- A vehicle's lift-out guard has two parallel 20 mm steel tubes that slope up toward the rear at about 16°. They keep branches off the equipment.
- This piece holds the two tubes apart, level, partway along the slope. Their facing flanks are 964 mm apart.
- At the same place a 14 mm round steel post is welded upright to each tube's outer flank. It drops into a socket on the vehicle, whose mouth is 293 mm below this piece's axis.
- It is joined for good to both tubes. The guard is lifted in and out by hand, so weight counts.
- Load: someone leans on the middle with 300 N.
- Rain and mud; scratches from twigs.
- One is needed a year.

A straight spacer with a light sideways load needs no more than a length of bar. I saw 14 mm round S235 to 964 mm with square ends. They butt against the tube flanks and are welded all round. On the round tube a square end touches only along its middle; above and below, a wedge opens to 10 − √(10² − 7²) = 2.9 mm. The weld must fill that wedge, not just bridge it; then the ends need no notching.

If the welded ends are held rigid, 300 N in the middle gives 300 × 964 / 8 = 36 N m. The bar's modulus is 269 mm³, so the stress is 134 MPa. If the ends were free to turn, the moment would double and pass the 235 MPa yield, so the welds must run right round.

The tubes could still twist, but the posts hold them. With a post's foot taken as a hinge, its stiffness against turning is 3EI / 293 and the bar's is 2EI / 964, so the ends keep 83% of their moment, 30 N m. The middle then takes 72 − 30 = 42 N m, or 157 MPa, which is still below yield.

Solid bar weighs 1.2 kg here and cannot rust from inside.

The part in FreeCAD (millimetres):

```python
"""Guard middle bar."""

import FreeCAD as App
import Part
from FreeCAD import Vector

HALF = 495
ROD_D = 14
SOCKET_D = 28
SIDE_POST_X = HALF + SOCKET_D / 2
SLANT_D = 20
SLANT_X = SIDE_POST_X - (ROD_D + SLANT_D) / 2
MID_HALF = SLANT_X - SLANT_D / 2
length = 2 * MID_HALF

result = Part.makeCylinder(ROD_D / 2, length, Vector(0, 0, 0), Vector(0, 0, 1))
Part.show(result)
```
